The front end of a robot's forearm has to carry the wrist's cross-piece. Use the wrist centre as datum: z toward the hand, y toward the back of the hand, x across.

The cross-piece is 55.4 mm wide along x and pivots there on two 5 mm pins, whose heads stand 6.4 mm off its sides. The forearm's shell has a 74 mm bore from z −74 to −50, with radial M3 screws at 0, 90, 180 and 270°, at z −54. A bronze guide is held by two M5 screws at x ±8, y 29.5, against a face at z −50. Its body passes through, out to y 23.4. Twelve flexible shafts pass as well; together they need a clear opening 54 mm wide and 46 mm high about the axis. The actuators' links run back through it too, with ball joints that reach x ±27 and y 22.

Two actuators can push the wrist along z with 2.1 kN in all. As their links lean, up to 1.1 kN also acts along y and, with the hand's own load, 0.53 kN along x, when the wrist is bent 70° and swung 30° aside. Two a year, indoors.

The pivots must be square to the seat in the shell and stand 50 mm in front of it. I make ring and prongs in one piece of 7075, so no joint lies between them. The blank is turned, which gives the 74 mm seat. Prongs and window are milled, and the pivot holes are reamed together.

The ring is 8 mm thick. Its window is 55.5 × 47 mm with rounded corners: enough for the shafts, the guide and the links' ball joints, with 9.2 mm of metal left at the prongs and 2.9 mm at the corners.

Each prong is 6 mm thick and 12 mm wide, and stands 0.3 mm off the cross-piece. Half the actuators' push, 1.05 kN, gives 25 MPa beside the 5 mm hole. Bending is worse. Along x a pin's head meets one prong after 0.1 mm, and the cross-piece's side meets the other after 0.3 mm. The first prong springs those 0.2 mm under 74 N, then both share, so it takes (530 + 74) / 2 = 302 N. At 50 mm that is 15,100 N mm / 72 mm³ = 210 MPa. Its half of the push along y adds 27,500 / 144 = 191 MPa, and the plain pull at its root 15 MPa: 416 MPa in all. 7075-T6 yields near 500 MPa, so it bears them together, but with little to spare.

The part in CadQuery (millimetres):

```python
"""Wrist mount. z = 0 is the ring's rear face, 58 mm behind the wrist centre."""

import cadquery as cq

LEAD = 0.5  # lead-in chamfer of seats and spigots

DISC = 8  # the ring's thickness
MOUNT_Z = -58
MOUNT_D = 74
COVER_ANGLES = (0, 90, 180, 270)
GUIDE_SCREWS = ((8, 29.5), (-8, 29.5))
PRONG_X = 28
PRONG_W = 12
LUG = 6
LUG_END = 5.5
PIVOT_D = 5
COVER_M = 3
COVER_PITCH = 0.5
COVER_DEPTH = 7

# The ring, with its window and the guide's tapped holes
window = cq.Workplane("XY").rect(55.5, 47).extrude(DISC).edges("|Z").fillet(5.5)
ring = (
    cq.Workplane("XY")
    .circle((MOUNT_D - 0.05) / 2)
    .extrude(DISC)
    .edges()
    .chamfer(LEAD)
    .cut(window)
    .faces(">Z")
    .workplane(origin=(0, 0, DISC))
    .pushPoints(GUIDE_SCREWS)
    .hole(5)
)

# Tapped holes for the forearm's shell; a blind one is drilled two pitches deeper
rim = cq.Workplane("YZ", origin=(MOUNT_D / 2, 0, DISC / 2))
cover_hole = (
    rim.circle(COVER_M / 2)
    .extrude(-COVER_DEPTH)
    .union(rim.circle((COVER_M - COVER_PITCH) / 2).extrude(-(COVER_DEPTH + 2 * COVER_PITCH)))
)
for angle in COVER_ANGLES:
    ring = ring.cut(cover_hole.rotate((0, 0, 0), (0, 0, 1), angle))

# The prongs, with the wrist's pivot holes
pivot = (
    cq.Workplane("YZ", origin=(0, 0, -MOUNT_Z))
    .circle(PIVOT_D / 2)
    .extrude(PRONG_X + 2 * LUG, both=True)
)
prongs = (
    cq.Workplane("XY", origin=(0, 0, DISC))
    .pushPoints([(side * (PRONG_X + LUG / 2), 0) for side in (1, -1)])
    .rect(LUG, PRONG_W)
    .extrude(-MOUNT_Z - DISC + LUG_END)
    .edges("|Z")
    .fillet(1.5)
    .cut(pivot)
)

result = ring.union(prongs)
```
